A palletizing robot stands on a welded base: a drum of 645 mm outside diameter on an 8 mm floor plate. For the anchors, eight feet of that plate stick out beyond the drum, each 56 mm wide with 10 mm corners and ending 369 mm from the drum's axis. An M16 anchor goes through an 18 mm hole in each foot, 347 mm from the axis, and is tightened from above. Over two of these feet a 2 mm sheet cover lies against the outside of the drum, with its lower edge 15 mm above the floor plate.

When the robot lifts hard at full reach, one anchor pulls with up to 6 kN. The foot can't take that alone. Design the piece that lies on the foot and brings the pull into the drum. The site is a dry, dusty hall. We need 1,200 a year.

The anchor sits 24.5 mm outside the drum wall, so 6 kN bends the foot with 147 N·m. The 8 mm foot alone would see 147,000 / (56 × 8² / 6) = 246 MPa, above the yield of S235. A 12 mm pad on top sees 109 MPa even if it carries everything.

The pad is laser-cut from S235 plate, which welds readily to floor plate and drum. It repeats the foot's outline, so both edges can be welded together. Its inner end is cut to a radius of 322.6 mm, 0.1 mm more than the drum, so that it fits closely along the wall and the weld there takes the pull straight into the drum. On a square edge that weld would have too little room at two feet: the sheet cover hangs 3 mm above the pad, and a fillet with a 3 mm throat stands 4.2 mm high. So the pad has a 6 mm bevel at 45° on its upper edge along the drum. The weld fills the bevel and ends flush with the pad, and its throat is the bevel's depth, 6 mm, or still 4 mm if the weld stays 2 mm short of the root. The 18 mm hole leaves 15 mm of plate towards the drum, 9 mm of it at the top beside the bevel, and 13 mm towards the outer edge. Apart from the bevel, there is nothing to machine.

CAD program (CadQuery, mm):

```python
"""Anchor pad. Welded on a foot and to the drum, so that the anchor's pull goes straight into the drum."""

import cadquery as cq

DRUM_D = 645
# eight M16 anchors and two dowels, all reached from above
FOOT_CIRCLE = 694
FOOT_W = 56
FOOT_HOLE = 18
FOOT_RIM = 22
FOOT_R = 10
FOOT_PAD_T = 12
BEVEL = 6  # at 45 degrees; the weld along the drum fills it and ends flush, clear of the sheet cover

FOOT_OUT = FOOT_CIRCLE / 2 + FOOT_RIM

drum = cq.Workplane("XY").circle(DRUM_D / 2 + 0.1).extrude(FOOT_PAD_T)

# On +X, from the drum's axis outward.
pad = (
    cq.Workplane("XY")
    .box(FOOT_OUT, FOOT_W, FOOT_PAD_T, centered=(False, True, False))
    .edges("|Z and >X")
    .fillet(FOOT_R)
    .cut(drum)
)
pad = pad.faces(">Z").edges("<X").chamfer(BEVEL)  # the upper edge along the drum
pad = pad.faces(">Z").workplane(origin=(FOOT_CIRCLE / 2, 0, 0)).hole(FOOT_HOLE)

result = pad
```
